This finger-pushed latch locks a printer's folding column upright and folded; it slides in a reamed 9 mm bore through an 8 mm plate. Behind the plate turns a rim, 6.5 thick and 25.1 in radius, about a pivot 27.9 from the bore's axis, with 9.1 mm notches in line with the bore, 5 deep for upright and 2 for folded; 13 mm in front of the plate is a wall with a 4.5 mm hole at the one parking place, and the latch may release the rim only there and must stay in that hole while folded. A spring of 4.5 inside and 5.5 outside diameter pushes it rearwards with 3 to 7 N, a stop allows 5.3 mm of travel, and an M4 screw 9.5 behind the plate bears on its side even when pushed. It sees 150 N sideways at the rim and 44 N at the wall; 300 a year.

Three diameters on one axis do the three jobs, so this is a turned piece, in 303 stainless because it slides and is touched.

- **Collar, 8.96 x 13:** it fills the plate's 8 and stands 5 into the upright notch. A travel of 5.3 draws it 0.3 below the plate's rear face, and the rim is free.
- **Tip, 4 x 12.5:** it ends 0.5 short of the wall. Away from the hole the latch moves only 0.5, and 4.5 of the collar stays in the notch. Folded, the tip is still 2.5 deep in the hole. The 44 N there bends it with 44 x 12.5 / 6.3 = 88 MPa, which 303 carries.
- **Stem, 5 x 12:** it passes the rim with 0.3 to spare. Pushed home it still reaches 11.7 behind the plate, just past the M4 screw's far edge at 11.5.

Small chamfers on the collar and both ends ease it into bore, notch and hole.

The model, in CadQuery:

```python
"""Fold bolt. Its collar locks the column upright or folded, and its stem is push button and stop. It can be pushed only where its tip finds the park hole,
and the tip stays in that hole, locking the plate's travel along the wall, until the column is upright again.
The origin is the middle of the tip's free end, and z points rearwards; with the column upright, the plate's rear face is at z = 20.5."""

import cadquery as cq

LEAD_IN = 0.4
MGN12H_HEIGHT = 13
CARRIAGE_T = 8
BOLT_D = 9
BOLT_PROUD = 5
BOLT_PLAY = 0.04
STEM_D = 5
STEM_L = 12
TIP_D = 4
TIP_GAP = 0.5
TIP_L = MGN12H_HEIGHT - TIP_GAP


def turned(profile):
    """Revolves (radius, z) corners about z."""
    return cq.Workplane("XZ").polyline(profile).close().revolve(360, (0, 0), (0, 1))


BOLT_R, BOLT_SHOULDER = (BOLT_D - BOLT_PLAY) / 2, TIP_L + CARRIAGE_T + BOLT_PROUD
BOLT_L = BOLT_SHOULDER + STEM_L
BOLT_PROFILE = [(0, 0), (TIP_D / 2 - LEAD_IN, 0), (TIP_D / 2, LEAD_IN), (TIP_D / 2, TIP_L), (BOLT_R - 0.3, TIP_L), (BOLT_R, TIP_L + 0.3), (BOLT_R, BOLT_SHOULDER - 0.3), (BOLT_R - 0.3, BOLT_SHOULDER),
                (STEM_D / 2, BOLT_SHOULDER), (STEM_D / 2, BOLT_L - LEAD_IN), (STEM_D / 2 - LEAD_IN, BOLT_L), (0, BOLT_L)]

bolt = turned(BOLT_PROFILE)

result = bolt
```
